A battery pack 90 mm wide and 56 mm high slides lengthwise into the top of a flying camera unit. I need the piece that holds it down while still letting it slide out by hand. Zero is the plane the pack lies on, at the middle of its width. Two M4 threads stand 59.5 mm to each side, and your piece lands on that same plane there. A self-adhesive foam pad, 70 × 36 × 3 mm, goes between it and the pack's top to stop rattle; it wants squeezing by about a third. The pack weighs 1.6 kg and the unit sees 1 g stops in any direction. Dry, under a hood. Quantity is 24 a year.

A bridge over the pack, bent from one strip of 1 mm 5052, needs four bends and no tooling. I make it 40 mm wide, which covers the 36 mm pad.

Inside it measures 91 mm, so the pack has 0.5 mm a side to slide. The inside height is 58 mm: 56 for the pack leaves 2 mm for the 3 mm pad, the third of squeeze asked for.

The feet turn outward 22 mm, with their holes 59.5 mm from the middle. Errors from the bends add up at the feet, so the holes are 5.5 mm for M4 and allow 0.75 mm each way. A button head of 7.6 mm still covers them. Feet are bent first, then the legs. Tumbling takes the sharp edges off where hands reach in.

The model, in FreeCAD:

```python
"""Battery strap."""

import FreeCAD as App
import Part
from FreeCAD import Vector

SHEET = 1
BEND_R = 2
PACK = (90, 240, 56)
STRAP_W = 40
STRAP_FOOT = 22
PAD_T = 3
CLEARANCE = {3: 3.4, 4: 4.5, 5: 5.5, 6: 6.6, 8: 9, 10: 11, 12: 13.5}


def outline(*points):
    """A polygon in XZ; a third number rounds that square corner."""
    corners = [Vector(p[0], 0, p[1]) for p in points]
    edges = []
    first = last = None
    for k, p in enumerate(points):
        corner = start = end = corners[k]
        if len(p) == 3:
            r = p[2]
            start = corner + (corners[k - 1] - corner).normalize() * r
            end = corner + (corners[(k + 1) % len(corners)] - corner).normalize() * r
        if last is None:
            first = start
        else:
            edges.append(Part.LineSegment(last, start).toShape())
        if len(p) == 3:
            centre = start + end - corner
            middle = centre + (corner - centre).normalize() * r
            edges.append(Part.Arc(start, middle, end).toShape())
        last = end
    edges.append(Part.LineSegment(last, first).toShape())
    return Part.Face(Part.Wire(edges))


STRAP_SPAN = PACK[0] + 1
STRAP_SCREWS = [(s * (STRAP_SPAN / 2 + STRAP_FOOT - 8), 0) for s in (-1, 1)]
STRAP_H = PACK[2] + PAD_T - 1      # the foam pad is squeezed by a third


def make_battery_strap():
    half, big = STRAP_SPAN / 2, BEND_R + SHEET
    right = [
        (half, STRAP_H, BEND_R),
        (half, 0, big),
        (half + STRAP_FOOT, 0),
        (half + STRAP_FOOT, SHEET),
        (half + SHEET, SHEET, BEND_R),
        (half + SHEET, STRAP_H + SHEET, big),
    ]
    left = [(-p[0], *p[1:]) for p in right[::-1]]
    section = outline(*right, *left).translated(Vector(0, -STRAP_W / 2, 0))
    strap = section.extrude(Vector(0, STRAP_W, 0))
    feet = [Part.makeCylinder(CLEARANCE[5] / 2, SHEET + 2, Vector(x, y, -1)) for x, y in STRAP_SCREWS]
    return strap.cut(feet)


result = make_battery_strap()
Part.show(result)
```
